- Protects the front seal of a pulley's ball bearing from stones and grit on a car engine.
- Datum: the bearing's axis and front face.
- Bearing: the inner ring stands still, 17 mm bore and 24.4 mm outside. The outer ring turns, from 24.9 to 40 mm diameter.
- An M10 flange bolt, with a 22.3 mm flange, clamps the shield on the inner ring. The clamp force must pass through it.
- The pulley's hub turns round it: a mouth of 37.8 mm diameter that reaches at least 2.2 mm ahead of the bearing.
- Two per tensioner, so 200,000 a year.
- Spray and road salt.

It has to be thin, flat where it is clamped, and clear of everything that turns. That is a stamping: DC01 steel, 1.2 mm thick, dished, pierced and blanked from strip, then tumbled and zinc plated against salt.

- The middle is dished back by 0.8 mm. Its flat, 22.8 mm across, lies on the inner ring only and takes the bolt's flange on the other side.
- The rim therefore stands 0.8 mm off the turning outer ring.
- The outside diameter is 36 mm, which leaves 0.9 mm all round in the hub's mouth. The rim's front is 2.0 mm ahead of the bearing, so it stays inside that mouth and leaves stones only a narrow way in.
- The 10.5 mm hole passes the M10 bolt.
- The dish is shallow enough to press in one stroke.

CAD program (FreeCAD, mm):

```python
"""Dust shield. Lies face down; the dish bears on the inner ring and keeps the rim off the outer one."""

import FreeCAD as App
import Part
from FreeCAD import Vector

SHIELD_D = 36
SHIELD_T = 1.2
SHIELD_HOLE = 10.5
DISH_D = 22.8
DISH_H = 0.8

face = [(SHIELD_HOLE / 2, DISH_H), (DISH_D / 2, DISH_H), (DISH_D / 2 + DISH_H, 0), (SHIELD_D / 2, 0)]
outline = face + [(r, z + SHIELD_T) for r, z in reversed(face)]
profile = Part.makePolygon([Vector(r, 0, z) for r, z in outline + outline[:1]])
shield = Part.Face(profile).revolve(Vector(0, 0, 0), Vector(0, 0, 1), 360)

result = shield
Part.show(result)
```
